- Job: a sliding stop that lets a robot's base joint turn past a half circle each way before it is halted. Heights are from the slot's floor, radii from the joint's axis.
- It slides 23.8° each way in a ring-shaped slot, radii 137 to 177 mm, 38 mm deep.
- A 25 mm pin on radius 175 pushes it; the pin reaches from height 50 down to 40.
- Above the slot turn a pan (radius 160, underside at 40) and a plate (underside at 50). An 8 mm gauge guide on radius 148 turns with them and sticks out of the pan, down to 39. A fixed wall stands at radius 189.
- It carries two bought buffers, 32 × 100 mm, with M8 × 10 studs. Their middles lie 30° to each side of the part's middle, on radius 153.5 at height 20, and they must meet the slot's ends square on.
- Worst blow: 48 kN in a buffer, 42 kN at the pin.
- Dry, closed space. 1,500 a year.

The buffers work in the slot, but the pin passes above it, so the part has two storeys. The body fills the slot with 0.15 mm of play on each side and is 38 mm high, level with the slot's edge. A head on top, from radius 162 to 187.5, rises to 49.6 mm. It overlaps the pin by 9.6 mm, clears the plate by 0.4 mm and the pan by 2 mm.

The gauge guide sweeps over the body with its end at 39 mm. A body that went up to the head's underside, also at 39 mm, would rub or strike it; at 38 mm there is a gap of 1 mm. A neck 1 mm high, from radius 162 to 176.85, joins the head to the body, so that the head's overhang stays 1 mm clear of the floor beside the slot.

Both end faces lie 50 mm back from the buffers' middles and square to their axes, so a blow runs straight along the buffer and does not bend its stud. Each has an M8 thread about 12 mm deep.

The pin's 42 kN shears the head off the body over about 1,130 mm²: 37 MPa, which C45 bears easily without hardening. The outline is arcs and flats with no hollow, so it is milled from square bar, body first and then head, and blackened.

CAD program (CadQuery, mm):

```python
"""Trailing stop."""

import math
import cadquery as cq

PITCH = {3: 0.5, 4: 0.7, 5: 0.8, 6: 1, 8: 1.25, 10: 1.5, 12: 1.75, 16: 2, 20: 2.5}
A1_END_HIGH, A1_END_STUD, A1_END_STUD_L = 100, 8, 10


def polar(r, angle):
    return r * math.cos(math.radians(angle)), r * math.sin(math.radians(angle))


def sector(inner, outer, turn, along, radius, floor, top):
    """A part of a ring, even about x. Its ends lie square to a buffer whose middle stands at the angle turn, and so far along from that middle."""
    half = lambda r: turn + math.degrees(math.asin(along / r))
    return (
        cq.Workplane("XY", origin=(0, 0, floor))
        .moveTo(*polar(outer, -half(outer)))
        .threePointArc((outer, 0), polar(outer, half(outer)))
        .lineTo(*polar(inner, half(inner)))
        .threePointArc((inner, 0), polar(inner, -half(inner)))
        .close()
        .extrude(top - floor)
        .edges("|Z")
        .fillet(radius)
    )


def tapped(m, depth, origin):
    """A tapped hole's cutter, which goes down along -Y from the origin."""
    r, pitch = m / 2, PITCH[m]
    core, deep = r - pitch / 2, depth + 2.5 * pitch
    tip = core * math.tan(math.radians(20))
    return (
        cq.Workplane("XY", origin=origin)
        .polyline([(0, 0), (r, 0), (r, -depth), (core, -depth), (core, -deep), (0, -deep - tip)])
        .close()
        .revolve(360, (0, 0), (0, 1))
    )


RIM_TOP = 303
WELL_D = 378
WELL_FLOOR = 293
TRACK_IN = 137
TRACK_OUT = 177
TRACK_FLOOR = 255
TRAILER_SPLAY = 30
TRAILER_BUFFER = (153.5, 20)
PLATE_LOW = RIM_TOP + 2
PAN_D = 320
BODY_TOP = WELL_FLOOR - TRACK_FLOOR  # the gauge's guide passes 1 mm above it
NECK_TOP = BODY_TOP + 1  # it keeps the head's overhang off the well's floor
HEAD_TOP = PLATE_LOW - TRACK_FLOOR - 0.4

body = sector(TRACK_IN + 0.15, TRACK_OUT - 0.15, TRAILER_SPLAY, -A1_END_HIGH / 2, 1, 0, BODY_TOP)
neck = sector(PAN_D / 2 + 2, TRACK_OUT - 0.15, TRAILER_SPLAY, -A1_END_HIGH / 2, 1, BODY_TOP, NECK_TOP)
head = sector(PAN_D / 2 + 2, WELL_D / 2 - 1.5, TRAILER_SPLAY, -A1_END_HIGH / 2, 1, NECK_TOP, HEAD_TOP)

# buffer threads
buffer_hole = tapped(
    A1_END_STUD,
    A1_END_STUD_L + 1.5 * PITCH[A1_END_STUD],
    (TRAILER_BUFFER[0], -A1_END_HIGH / 2, TRAILER_BUFFER[1]),
).rotate((0, 0, 0), (0, 0, 1), TRAILER_SPLAY)

result = body.union(neck).union(head).cut(buffer_hole).cut(buffer_hole.mirror("XZ"))
```
